A servo that moves a drone's control surface sits in a bay in the underside of the wing or the tail. We want to undo the lid from below and have the servo come out with it. This hand is used twice per aircraft, under the right wing and under the left half of the tail, 200 a year.

Datum is where the servo's shaft crosses the link's plane: a forward, b along the shaft, c up, in mm. The bay's mouth spans a -40.1 to 20.1 and b -14.1 to 57.1, with corners of 4.1. Its seat is at c -10, and the lid may be 1.5 thick there. But the frame's underside follows the skin: in the wing it comes down to the seat only ahead of a 12, and lies at c -7.6 at the rear screws and -7.4 at the rear edge; in the tail it lies at c -9.7 at the rear screws. The wing's outside runs from c -8 at the rear edge to -11 at the front one. Four 2.2 tapping screws go into the frame at a -35.5 and 15.5, b -9.5 and 52.5.

The servo's body is 40.4 x 20, centred at a -10.1, c 0. Its ears lie at b 21, with holes on 49.5 x 10 for 3.5 tapping screws, driven toward +b. Round the ears the frame is open from a -39 to 18.8 and b 12.6 to 29.4, up to c 10.3. The arm, 8 wide and 4 thick at b 5, swings ±25° down through the lid. The link, 24 below the shaft, can pull 83 N at stall.

The lid has to carry the servo, so plate and mount become one piece. I sinter it in PA12, because upright lugs on a thin plate at 200 a year don't justify a mould, and nylon holds tapping screws well.

The plate is 1.5 mm thick. In the wing it stands out 0.5 mm at the front edge and 3.5 mm at the rear one, and a plain plate misses its seat there: behind a 12 nothing backs it, and at the rear screws the gap is 2.4 mm. So the wing's lid has a wedge-shaped rim inside, from nothing at a 10 to 2.6 mm at the rear edge, which leaves the servo, its screws and the arm free. Its rear screws are 9.5 mm long and reach 5.6 mm into the frame, where screws of 6.5 mm, as at the front, reach only 2.6 mm. The tail's gap of 0.3 mm at the screws can stay, so its lid is a separate part without the rim, and we make 100 a year of each. Both are 0.2 mm smaller all round than the bay, which leaves 0.3 mm in the mouth, because a gap of 0.1 mm is less than sintering and paint can add. The program has both lids and ends in the wing's. Two lugs, 8 x 8 mm and 19 mm high, stand behind the servo's ears, 49 mm apart, just clear of its body. Each has two 2.8 mm pilot holes right through, in line with the ear holes.

At stall the link's 83 N puts 41 N on each lug, about 10 mm above the plate, and its offset of 21 mm from the ears adds 35 N crosswise. Because it pulls 24 mm below the shaft, it also draws one lug down and pushes the other up with 40 N. The bending on 85 mm³ and the pull on 64 mm² make about 10 MPa in a lug, which is low for nylon. The thin plate at the lugs' feet is the weak spot: even if 25 mm of its width share a lug's 410 N mm, that alone makes 44 MPa, close to what sintered nylon bears, so it needs a test at stall.

The arm passes through a slot of 26 x 7 mm. At 25° its edge is about 10 mm from the middle, so it stays clear of the slot's end at 13 mm. The outside is painted with the wing.

CAD program (build123d, mm):

```python
"""Mirrored servo cover of the wing; the tail's is the same without the rim.
x is a and y is b; z runs up from its outer face, which lies at c -11.5.
It is drawn as the other hand, with b reversed, and mirrored at the end."""

from functools import cache
from build123d import *

SEAM = 0.3
ARM_T = 4
SERVO_CASE = (40.4, 20)
SERVO_OFFSET = 10.1
SERVO_HOLES, SERVO_LINK = (49.5, 10), 21  # the standard servo's ear holes; from its ears to the link's plane
SERVO_LUG, SERVO_PILOT = (8, 8, 19), 2.8  # on the cover, behind each ear; its holes for tapping screws of 3.5
BALL_WIDTH = 6
BAY_A = (-40, 20)
BAY_B = (-57, 14)
BAY_CORNER = 4
COVER_T = 1.5
COVER_EASE = 0.2  # smaller than the bay all round, for sintering and paint
RIM = (10, 2.6)  # fills the gap under the wing's frame: the x where it starts, and its height at the rear edge
RIM_ROOM = ((-38.4, 20), (-48.5, 6))  # x and y that it leaves free for the servo, its screws and the arm
COVER_SCREWS = [(a, b) for a in (-35.5, 15.5) for b in (-52.5, 9.5)]
LOW = (Align.CENTER, Align.CENTER, Align.MIN)
CUT = Mode.SUBTRACT
SERVO_LUG_PITCH = SERVO_CASE[0] + 2 * SEAM + SERVO_LUG[0]


def grid(dx, dy):
    return [(i * dx / 2, j * dy / 2) for i in (-1, 1) for j in (-1, 1)]


def bay_outline(more=0):
    with BuildSketch() as bay:
        with Locations((sum(BAY_A) / 2, sum(BAY_B) / 2)):
            RectangleRounded(BAY_A[1] - BAY_A[0] + 2 * more, BAY_B[1] - BAY_B[0] + 2 * more, BAY_CORNER + more)
    return bay.sketch


def wedge_rim():
    """Rises toward the rear, as the underside of the wing's frame does."""
    start, high = RIM
    (x0, x1), (y0, y1) = RIM_ROOM
    with BuildPart() as rim:
        with BuildSketch(Plane.XZ):
            Polygon((start, COVER_T), (BAY_A[0], COVER_T + high), (BAY_A[0], COVER_T), align=None)
        extrude(amount=100, both=True)
        with BuildSketch():
            add(bay_outline(-COVER_EASE))
            with Locations(((x0 + x1) / 2, (y0 + y1) / 2)):
                Rectangle(x1 - x0, y1 - y0, mode=CUT)
            with Locations(COVER_SCREWS):
                Circle(1.25, mode=CUT)
        extrude(amount=10, mode=Mode.INTERSECT)
    return rim.part


def servo_cover(hand, rimmed):
    """Carries the servo, which is screwed to its two lugs."""
    middle = SERVO_OFFSET - SERVO_CASE[0] / 2
    with BuildPart() as cover:
        with BuildSketch():
            add(bay_outline(-COVER_EASE))
            with Locations((0, -(BALL_WIDTH + ARM_T) / 2)):
                RectangleRounded(26, ARM_T + 3, 2, mode=CUT)
            with Locations(COVER_SCREWS):
                Circle(1.25, mode=CUT)
        extrude(amount=COVER_T)
        if rimmed:
            add(wedge_rim())
        with Locations((middle, -SERVO_LINK - SERVO_LUG[1] / 2, COVER_T)):
            with GridLocations(SERVO_LUG_PITCH, 0, 2, 1):
                Box(*SERVO_LUG, align=LOW)
        with BuildSketch(Plane.XZ.offset(SERVO_LINK)):
            with Locations([(middle + a, COVER_T + SERVO_CASE[1] / 2 + c) for a, c in grid(*SERVO_HOLES)]):
                Circle(SERVO_PILOT / 2)
        extrude(amount=SERVO_LUG[1], mode=CUT)
        if hand < 0:
            mirror(about=Plane.XZ, mode=Mode.REPLACE)
    return cover.part


@cache
def make_mirrored_servo_cover():
    return servo_cover(-1, True)


@cache
def make_mirrored_tail_servo_cover():
    return servo_cover(-1, False)


result = make_mirrored_servo_cover()
```
